A plug-in power supply must lock itself in its bay and be freed by one thumb. Distances in mm run from the rear edge of the case's side wall, heights from its underside.

- The wall is 1 thick. Its inner face is flat and free from 70 to 17 ahead of the edge, at heights 2 to 13.5; the last 17 are open up to height 13.2. Two rivet holes of 2.6, countersunk outside, lie 58.5 and 44.5 ahead of the edge at height 7.8.
- The bay's wall stands 0 to 0.8 off the case. Its catch edge lies 2.5 ahead of the datum, in a window 10 long at heights 2 to 14.
- Overlap with the catch: at least 1.5. The bay's front edge must push the latch in by itself during insertion.
- Thumb force 5 to 20 N, applied about 15 behind the edge, toward the case's middle, on a plastic grip moulded to the latch.
- An end panel, 0 to 1.5 behind the edge, limits travel: its cut-out ends 5.1 inside the wall's inner face.
- Locked, it resists a pull of 150 N.

One strip can be spring, catch and lever at once, so there is no pivot to assemble. It is 420 stainless, 0.9 mm thick, formed soft in a die and then hardened. Two rivets hold it to the wall.

Two teeth fold up from the strip's edges and stand 3 mm outside the case, so at least 2.2 mm catches. Their ramps face the bay. Their square backs stop 0.5 mm short of the catch edge.

The strip tapers from 9.6 to 5 mm toward the teeth, which brings the thumb force to about 9 N, to be tested. Across the rivet hole nearest the teeth, with the strip at its stop, the stress is about 11 N x 59 mm / 0.945 mm³ = 690 MPa. A locked pull bends the neck, at worst with the bay's wall 0.8 mm off: 150 x 3.4 / 0.675 = 760 MPa. The hardened steel stands more than 1,000.

Behind the teeth the strip is wide again where it meets the panel. The tail leans 10° inward and has two 2 mm holes that key the grip.

The model, in FreeCAD:

```python
"""Latch.

y runs to the rear from the root where the strip bends, 42 mm ahead of the wall's rear edge.
z points out of the case from the strip's inner face; the wall's inner face is at z = 0.9.
x points down, from height 7.8.
LATCH_ROOT and RIVET_YS are measured from the case's front end, 286 mm ahead of the rear edge.
"""

from math import cos, radians, sin, tan
import FreeCAD as App
import Part
from FreeCAD import Vector

T = 1
RELIEF = 1
LATCH_T = 0.9
LATCH_R = 1.4
LATCH_W = 9.6
LATCH_ROOT = 244
LATCH_HEEL = -22
LATCH_NECK = LATCH_W - 2 * (LATCH_T + LATCH_R)
TOOTH_Y, TOOTH_TOE, TOOTH_LAND, TOOTH_OUT = (31, 39), 1.5, 0.8, 3  # the ramp's toe lies inside the wall
TOOTH_TOP = LATCH_T + T + TOOTH_OUT
TAIL_Y, TAIL_ANGLE, TAIL_L, TAIL_HOLES, TAIL_HOLE_D = 47.5, 10, 13, (6, 10), 2
RIVET_YS = (227.5, 241.5)
RIVET_HOLE = 2.6
TAIL_SIN, TAIL_COS = sin(radians(TAIL_ANGLE)), cos(radians(TAIL_ANGLE))
TAIL_END = (TAIL_Y + TAIL_L * TAIL_COS, LATCH_T / 2 - TAIL_L * TAIL_SIN)
MITRE = LATCH_T / 2 * tan(radians(TAIL_ANGLE / 2))
LATCH_SECTION = [(LATCH_HEEL, 0), (TAIL_Y - MITRE, 0),
                 (TAIL_END[0] - LATCH_T / 2 * TAIL_SIN, TAIL_END[1] - LATCH_T / 2 * TAIL_COS),
                 (TAIL_END[0] + LATCH_T / 2 * TAIL_SIN, TAIL_END[1] + LATCH_T / 2 * TAIL_COS),
                 (TAIL_Y + MITRE, LATCH_T), (LATCH_HEEL, LATCH_T)]
LATCH_HALF = [(LATCH_W / 2, LATCH_HEEL), (LATCH_W / 2, 10), (LATCH_NECK / 2, TOOTH_Y[0] - 2), (LATCH_NECK / 2, TOOTH_Y[1] + RELIEF),
              (LATCH_W / 2, TOOTH_Y[1] + RELIEF), (LATCH_W / 2, TAIL_Y + 1), (LATCH_NECK / 2, TAIL_Y + 2), (LATCH_NECK / 2, TAIL_Y + TAIL_L)]  # wide again at the stop
TOOTH_OUTLINE = [(TOOTH_Y[0], 0), (TOOTH_Y[1], 0), (TOOTH_Y[1], TOOTH_TOP), (TOOTH_Y[1] - TOOTH_LAND, TOOTH_TOP), (TOOTH_Y[0], TOOTH_TOE)]
CAP_ON_LATCH = App.Placement(Vector(0, TAIL_Y, LATCH_T / 2), App.Rotation(Vector(1, 0, 0), -TAIL_ANGLE))


def prism(points, direction):
    """Extrude the closed polygon through the points."""
    return Part.Face(Part.makePolygon(points + points[:1])).extrude(direction)


def edge_at(shape, x, y, z):
    """The edge whose middle is nearest to the point."""
    return min(shape.Edges, key=lambda e: e.CenterOfMass.distanceToPoint(Vector(x, y, z)))


# the bent strip, cut to its outline
outline = prism(
    [Vector(x, y, -TAIL_L) for x, y in LATCH_HALF + [(-x, y) for x, y in reversed(LATCH_HALF)]],
    Vector(0, 0, 2 * TAIL_L),
)
latch = prism([Vector(-LATCH_W / 2, y, z) for y, z in LATCH_SECTION], Vector(LATCH_W, 0, 0))
latch = latch.makeFillet(LATCH_R, [edge_at(latch, 0, TAIL_Y - MITRE, 0)])
latch = latch.makeFillet(LATCH_R + LATCH_T, [edge_at(latch, 0, TAIL_Y + MITRE, LATCH_T)])
latch = latch.common(outline)

# two teeth: a ramp toward the bay, a square back
tooth_length = TOOTH_Y[1] - TOOTH_Y[0]
tooth_middle = TOOTH_Y[0] + tooth_length / 2
channel = Part.makeBox(LATCH_W, tooth_length, TOOTH_TOP, Vector(-LATCH_W / 2, TOOTH_Y[0], 0))
channel = channel.makeFillet(
    LATCH_R + LATCH_T,
    [edge_at(channel, x, tooth_middle, 0) for x in (-LATCH_W / 2, LATCH_W / 2)],
)
inside_w = LATCH_W - 2 * LATCH_T
inside = Part.makeBox(inside_w, tooth_length + 2, TOOTH_TOP, Vector(-inside_w / 2, TOOTH_Y[0] - 1, LATCH_T))
inside = inside.makeFillet(
    LATCH_R,
    [edge_at(inside, x, tooth_middle, LATCH_T) for x in (-inside_w / 2, inside_w / 2)],
)
ramp = prism([Vector(-LATCH_W, y, z) for y, z in TOOTH_OUTLINE], Vector(2 * LATCH_W, 0, 0))
latch = latch.fuse(channel.cut(inside).common(ramp)).removeSplitter()

rivet_holes = [
    Part.makeCylinder(RIVET_HOLE / 2, LATCH_T, Vector(0, y - LATCH_ROOT, 0))
    for y in RIVET_YS
]
tail_holes = [  # the cap keys through these
    Part.makeCylinder(
        TAIL_HOLE_D / 2,
        2 * LATCH_T,
        CAP_ON_LATCH.multVec(Vector(0, y, -LATCH_T)),
        Vector(0, TAIL_SIN, TAIL_COS),
    )
    for y in TAIL_HOLES
]

result = latch.cut(rivet_holes + tail_holes).removeSplitter()
Part.show(result)
```
